At the foot of a vacuum valve body, a frame is needed to which a removable cover can be sealed and through which the whole gate mechanism, 215.6 mm wide over its wheels, is drawn out for service. The body ends in a rectangular tube of 230 × 48 mm outside and 220 × 40 mm inside, and the joint to it must be vacuum-tight and hold no gas; centred on the same axes, the cover brings a cord seal on a loop of 228 × 46 mm, in a groove 3.4 mm wide, and six M8 screws at 0 and ±90 mm along and ±31 mm across, which reach 8 mm past its face. The port faces are 80 mm apart and the frame must stay between them; inside pressure runs from 1e-8 mbar to 0.6 bar above atmosphere, the bake is at 150 °C, and 300 frames a year are required.

The frame has to carry seal and screws without narrowing the way out. Its opening is therefore the body's own 220 × 40 mm, with 3 mm corner radii.

It is milled from 304, 246 × 76 × 8 mm. The 76 mm width leaves 3 mm of metal outside the threads and stays 2 mm inside each port face.

The M8 threads go right through, 3 mm clear of the body's outside and beyond the seal. They are wholly in air, so they can neither leak nor trap gas. The 8 mm thickness gives one diameter of thread. At 0.6 bar the cover pulls with 0.06 × 228 × 46 = 629 N, or 105 N a screw.

The weld runs inside the mouth, where the body meets the frame, and leaves no crevice toward the vacuum. It lies 8 mm from the sealing face, which is milled flat after welding.

The part in build123d (millimetres):

```python
"""Bonnet flange."""

from build123d import *

BODY_W = 230
BODY_T = 48
PANEL_T = 4
WEB_T = 5
ROOM_W, ROOM_T = BODY_W - 2 * WEB_T, BODY_T - 2 * PANEL_T
BONNET_L, BONNET_W, BONNET_T, BONNET_R, BONNET_BOLT = 246, 76, 8, 3, 8
BONNET_HOLES = [(x, y) for y in (-31, 31) for x in (-90, 0, 90)]
CUT = Mode.SUBTRACT


def bonnet_frame():
    with BuildSketch() as s:
        RectangleRounded(BONNET_L, BONNET_W, BONNET_R)
        RectangleRounded(ROOM_W, ROOM_T, BONNET_R, mode=CUT)
    return s.sketch


with BuildPart() as p:
    extrude(bonnet_frame(), BONNET_T)
    with Locations(*BONNET_HOLES):
        Hole(BONNET_BOLT / 2)

result = p.part
```
